A floor robot wipes with a pad under its flat water tank. Datum: floor under the robot's centre, rear +y, mm.

The tank's underside is level at z 2. It is 162.6 wide, runs from y 56 to an arc of radius 159.9 about the centre, and its front rises as a ramp ahead of y 56 so that sills pass. Two wicks, 8 across, feed water down at (±40, 76). Two strips of hook tape, 120 x 8, lie across the tank at y 62 and y 132, in recesses that leave their faces at z 2.1; the loop tape that meets them is 0.5 thick. The pad must touch the floor over its whole area without lifting the drive wheels, spread the water sideways from the wicks, and peel off for washing. It must not stick out past the tank, where its edge would catch on sills and furniture. Each robot ships with one: 50,000 a year.

The pad has to fill a 2 mm gap and press lightly. A soft fleece 2.5 mm thick does so: the floor squeezes its pile by 0.5 mm, which keeps contact everywhere and puts little load on the cloth. Along the two strips the loop tape leaves it only 1.6 mm, so there the squeeze is 0.9 mm. Microfibre fleece, a felt-like sheet, also draws water sideways from the two wicks, and stands washing.

The outline follows the tank's underside, 0.1 mm inside its edge, so nothing catches: 162.4 mm wide, with a rear arc of 159.8 radius. It starts at y 56.5, just behind the ramp, because a cloth edge on the ramp would be peeled back by the first sill. That leaves about 156 cm² for wiping.

It is a flat shape of one thickness, so it is die cut from sheet. Loop tape sewn to its back meets the tank's hook tape, and the owner pulls it off by an edge.

The model, in build123d:

```python
"""Mop cloth."""

from build123d import *

BAY_Y = 44
RAIL_X = 82.2
TANK_X, TANK_R, CLOTH_T, CLOTH_PILE = RAIL_X - 0.5, 160.3, 2, 0.5  # the floor presses the cloth by its pile
TANK_RAMP = (12, 7)
KEEP = Mode.INTERSECT


def rect(x0, x1, y0, y1, r=0):
    with BuildSketch() as sketch:
        with Locations(((x0 + x1) / 2, (y0 + y1) / 2)):
            RectangleRounded(abs(x1 - x0), abs(y1 - y0), r) if r else Rectangle(abs(x1 - x0), abs(y1 - y0))
    return sketch.sketch


def cassette_outline(half, r, inset=0, front=BAY_Y):
    with BuildSketch() as outline:
        Circle(r - inset)
        add(rect(inset - half, half - inset, front + inset, 200), mode=KEEP)
        fillet(outline.vertices(), max(3.6 - inset, 0.6))
    return outline.sketch


with BuildPart() as cloth:
    extrude(cassette_outline(TANK_X, TANK_R, 0.5, BAY_Y + TANK_RAMP[0]), CLOTH_T + CLOTH_PILE)

result = cloth.part
```
